- Sits inside the lid of a delivery robot's cargo box and holds the steel pin that the lock's hook catches.
- Datum: the lock's axis where it meets the box's outer front face; measure inward and up. The axis rises 3 degrees inward: pin and hook are measured along it and square to it, the lid's wall level and plumb.
- Pin: 6 mm in diameter, 20 long, parallel to the lock's axis and 20 above it, from 11 to 31 inward.
- The hook turns in the layer from 16 to 18 inward, and reaches up to 31 from the axis.
- The lid's front wall leans 10 degrees inward. Its inner face is 9.5 inward at a height of 53, where two M4 screws pass at x = ±35, with 12 mm washers and nuts inside.
- Someone may tug the locked lid with 200 N.
- Damp at times; customers' goods lie beside it.
- Yearly need: 12.

The pin must hang well below the wall that carries it, with the hook passing in front. That gives a bracket with a leaning back and a leg reaching down: an awkward shape to machine, an easy one to sinter. I use black PA12, left bare.

A flange 88 x 22 x 3 lies on the lid's wall and takes both screws. Between them a wedge 50 wide stiffens it and leaves the washers 4 clear. From its inner end hangs a leg 20 wide and 12 thick, nearly 4 behind the hook.

The pin is bonded into a 6.1 bore, and the leg holds it over some 9 mm. The hook pulls about 11 from the leg's middle: 200 x 11 / (20 x 12² / 6) = 5 MPa of bending, low for nylon. A plastic nose would wear under the hook, so only the steel pin touches it.

With the pin straight above the lock's axis, a tug on the lid pulls the hook along its radius and doesn't turn it open.

The part in CadQuery (millimetres):

```python
"""Lock keeper. Screwed inside the lid between large washers. Its steel pin stands over the lock's axis, so a pull on the lid doesn't turn the hook.
Drawn where it sits in the robot, whose origin is on the floor under the rear axle: y points inward from the box's front, z up, and the brief's datum is at (0, -344.7, 813.0)"""

import math
import cadquery as cq

X, Y, Z = cq.Vector(1, 0, 0), cq.Vector(0, 1, 0), cq.Vector(0, 0, 1)
SIDES = (1, -1)
CLEAR = {3: 3.4, 4: 4.5, 5: 5.5, 6: 6.6, 8: 8.4, 12: 12.5}  # clearance holes


def facing(point, way, across):
    """A place whose z points along way."""
    return cq.Location(cq.Plane(origin=point, xDir=across, normal=way))


WALL = 3
BOND_LINE = 0.1
BOX_Y = -177
BOX_EDGE = 838
BOX_MOUTH = (306, 338)
BOX_DRAFT = 3
LID_LEDGE = 845
LID_CROWN = (298, 330)
LID_DRAFT = 10
KEEPER_SCREW_X = 35
LOCK_Z = 813
CATCH_R = 20
CATCH_D = 6
CATCH_L = 20
BOX_FRONT = BOX_Y - BOX_MOUTH[1] / 2

LOCK = cq.Location((0, BOX_FRONT, BOX_EDGE), (1, 0, 0), BOX_DRAFT) * facing((0, 0, LOCK_Z - BOX_EDGE), -Y, X)
CATCH = LOCK * facing((0, CATCH_R, -11), -Z, X)  # the tip of the keeper's pin
LID_FRONT = cq.Location((0, BOX_Y - LID_CROWN[1] / 2, LID_LEDGE), (1, 0, 0), -LID_DRAFT) * facing((0, 0, 22), Y, X)  # over the lock; z points inward
KEEPER_HOLES = [(side * KEEPER_SCREW_X, 0) for side in SIDES]

lean = math.radians(LID_DRAFT)
wall = [(BOX_Y - LID_CROWN[1] / 2 + WALL / math.cos(lean) + up * math.tan(lean), LID_LEDGE + up) for up in (7, 38)]
back, pin_z = BOX_FRONT + 34, CATCH.toTuple()[0][2]

body = (
    cq.Workplane("YZ")
    .polyline([*wall, (back - 12, wall[1][1]), (back, wall[0][1])])
    .close()
    .extrude(25, both=True)
)
pin_block = (
    cq.Workplane("XY")
    .box(20, 12, wall[0][1] - (pin_z - 7), centered=(True, False, False))
    .translate((0, back - 12, pin_z - 7))
)
flange = (
    cq.Workplane(cq.Plane(LID_FRONT))
    .workplane(offset=WALL)
    .placeSketch(cq.Sketch().rect(2 * KEEPER_SCREW_X + 18, 22).vertices().fillet(4))
    .extrude(WALL)
)
screw_holes = cq.Workplane(cq.Plane(LID_FRONT)).pushPoints(KEEPER_HOLES).circle(CLEAR[4] / 2).extrude(10)
pin_hole = cq.Workplane(cq.Plane(CATCH)).circle((CATCH_D + BOND_LINE) / 2).extrude(CATCH_L)

result = body.union(pin_block).union(flange).cut(screw_holes).cut(pin_hole)
```
